This ring opens and shuts the five blades of a leaf shutter. Positions are radius and angle from the optical axis, anticlockwise from the front, with blades open.

- Journal: 62.8 mm diameter, 1.05 mm high, with up to 0.2 mm of corner radius at its rear foot.
- Turns 8.9° anticlockwise to shut.
- Carries five 2 mm riveted studs pointing rearward, at 33.3 mm, 45.6° and every 72°, and a flash stud pointing forward at 36.8 mm, 253.9°.
- An opening lever's finger pushes it clockwise at 36.4 mm; contact face at 134.2°.
- A spring leg pushes it anticlockwise at 35.6 mm, 153°, with about 4 N.
- A focusing lever's finger bears at 38.5 mm, 352.5°.
- Shut, it stops on a 9 mm rubber buffer centred at 40.5 mm, 295.3°.
- A gear unit limits it to 35.5 mm radius from 205° to 248°.
- Low inertia; 400 a year.

Everything acts in one plane, so the ring is a single flat piece: 1 mm 301 spring strip, laser cut and tumbled. In the 1.05 mm high journal it turns freely.

The bore is ground to 62.85 mm, 0.025 mm of play on the radius, because the studs' position sets that of the blades. A 0.2 mm chamfer on its rear edge clears the journal's corner.

To keep inertia low the band is only 2.4 mm wide, out to 33.8 mm. It swells just where something acts: 2.2 mm radius bosses round the drive studs, an arm for the flash stud, two lugs with 1.3 mm round ends for spring and focusing lever, and a flank for the opening finger. A tapered lug out to 42.5 mm has its face at 280.1°, so it meets the buffer after 8.9°.

Stud holes are 1.5 mm, countersunk on the side away from each stud, so the rivets finish flush.

The part in FreeCAD (millimetres):

```python
"""Blade ring."""

from math import acos, asin, atan2, cos, degrees, radians, sin
import FreeCAD as App
import Part
from FreeCAD import Vector


def at(r, angle):
    return Vector(r * cos(radians(angle)), r * sin(radians(angle)), 0)


def bearing(p):
    return degrees(atan2(p.y, p.x)) % 360


def reach(pivot, length, angle):
    """The end of an arm; at angle 0 it points at the optical axis."""
    return pivot + at(length, bearing(pivot) + 180 + angle)


BLADES = 5
BLADE_SWING = 36.5
BLADE_PIVOT = at(41, 0)
DRIVE_R = 33.3
BLADE_ANGLES = [50 + 360 / BLADES * i for i in range(BLADES)]
BLADE_TURN = 2 * degrees(asin(BLADE_PIVOT.x / DRIVE_R * sin(radians(BLADE_SWING / 2)))) - BLADE_SWING
BLADE_GIVE = 1
T = 1
PIN_D = 2
OPENER = at(44, 141)
LOW_JOURNAL_R = 31.4
BLADE_RING_R = 33.8
BORE_CHAMFER = 0.2  # clears the round corner at the journal's rear foot
RING_PLAY = 0.025
STUD_STEP = 0.25
STUD_SINK = 0.4
COCK = 306
COCK_W = 6
FLASH = 253
CONTACT_D = 0.4
CONTACT_PRESS = 0.6
FLASH_PIN = at(36.8, FLASH + degrees(((PIN_D + CONTACT_D) / 2 - CONTACT_PRESS) / 36.8))
OPENER_SWING = 44
FINGER_R = 1.2
FINGER_TURN = BLADE_TURN + BLADE_GIVE
FINGER = reach(OPENER, OPENER.Length * sin(radians(FINGER_TURN / 2)) / sin(radians((FINGER_TURN + OPENER_SWING) / 2)), -OPENER_SWING / 2)
CLOSING_LUG, LUG_R = at(35.6, 153), 1.3  # close to the opening lever, so that their forces cancel and spare the ring's journal
PREVIEW_LUG = at(38.5, -7.5)
BUFFER_D = 9
BUFFER_R = 40.5
BUFFER = at(BUFFER_R, COCK - degrees(asin((BUFFER_D + COCK_W) / 2 / BUFFER_R)))


def arm(a, ra, b, rb):
    """A tapered arm with round ends."""
    way, side = bearing(b - a), degrees(acos((ra - rb) / (b - a).Length))
    root, root_end = a + at(ra, way + side), a + at(ra, way - side)
    tip, tip_end = b + at(rb, way - side), b + at(rb, way + side)
    outline = Part.Wire([
        Part.Arc(root, a - at(ra, way), root_end).toShape(),
        Part.LineSegment(root_end, tip).toShape(),
        Part.Arc(tip, b + at(rb, way), tip_end).toShape(),
        Part.LineSegment(tip_end, root).toShape(),
    ])
    return Part.Face(outline).extrude(Vector(0, 0, T))


def tab(r, angle, tip, root):
    """A tab out to radius r, with a radial flank at the given angle; tip and root are its widths in degrees."""
    sides = Part.makePolygon([at(r, angle - tip), at(33, angle - root), at(33, angle), at(r, angle)])
    end = Part.Arc(at(r, angle), at(r, angle - tip / 2), at(r, angle - tip)).toShape()
    return Part.Face(Part.Wire([sides, end])).extrude(Vector(0, 0, T))


DRIVE_PINS = [at(DRIVE_R, a - BLADE_TURN / 2) for a in BLADE_ANGLES]

flank = bearing(FINGER) - degrees(asin(FINGER_R / FINGER.Length)) - FINGER_TURN
stop = bearing(BUFFER) - degrees(asin(BUFFER_D / 2 / BUFFER_R)) - BLADE_TURN

lugs = [Part.makeCylinder(2.2, T, p) for p in DRIVE_PINS]
lugs.append(arm(FLASH_PIN * 0.85, 1.8, FLASH_PIN, 2.1))
for p in (PREVIEW_LUG, CLOSING_LUG):
    lugs.append(arm(p * 0.85, 1, p, LUG_R))
lugs += [tab(36.7, flank, 3, 6), tab(42.5, stop, 2.5, 8)]
ring = Part.makeCylinder(BLADE_RING_R, T).multiFuse(lugs).removeSplitter()

bore_r = LOW_JOURNAL_R + RING_PLAY
ring = ring.cut(Part.makeCylinder(bore_r, T))
ring = ring.cut(Part.makeCone(bore_r + BORE_CHAMFER, bore_r + BORE_CHAMFER - T, T))

# Holes for studs, countersunk in the face where they are riveted
stud_d = PIN_D - 2 * STUD_STEP
flare_d = stud_d + 2 * STUD_SINK
studs = [(p + Vector(0, 0, T), Vector(0, 0, -1)) for p in DRIVE_PINS]
studs.append((FLASH_PIN, Vector(0, 0, 1)))
for p, way in studs:
    ring = ring.cut(Part.makeCylinder(stud_d / 2, T, p, way))
    ring = ring.cut(Part.makeCone(flare_d / 2, 0, flare_d / 2, p, way))

result = ring
Part.show(result)
```
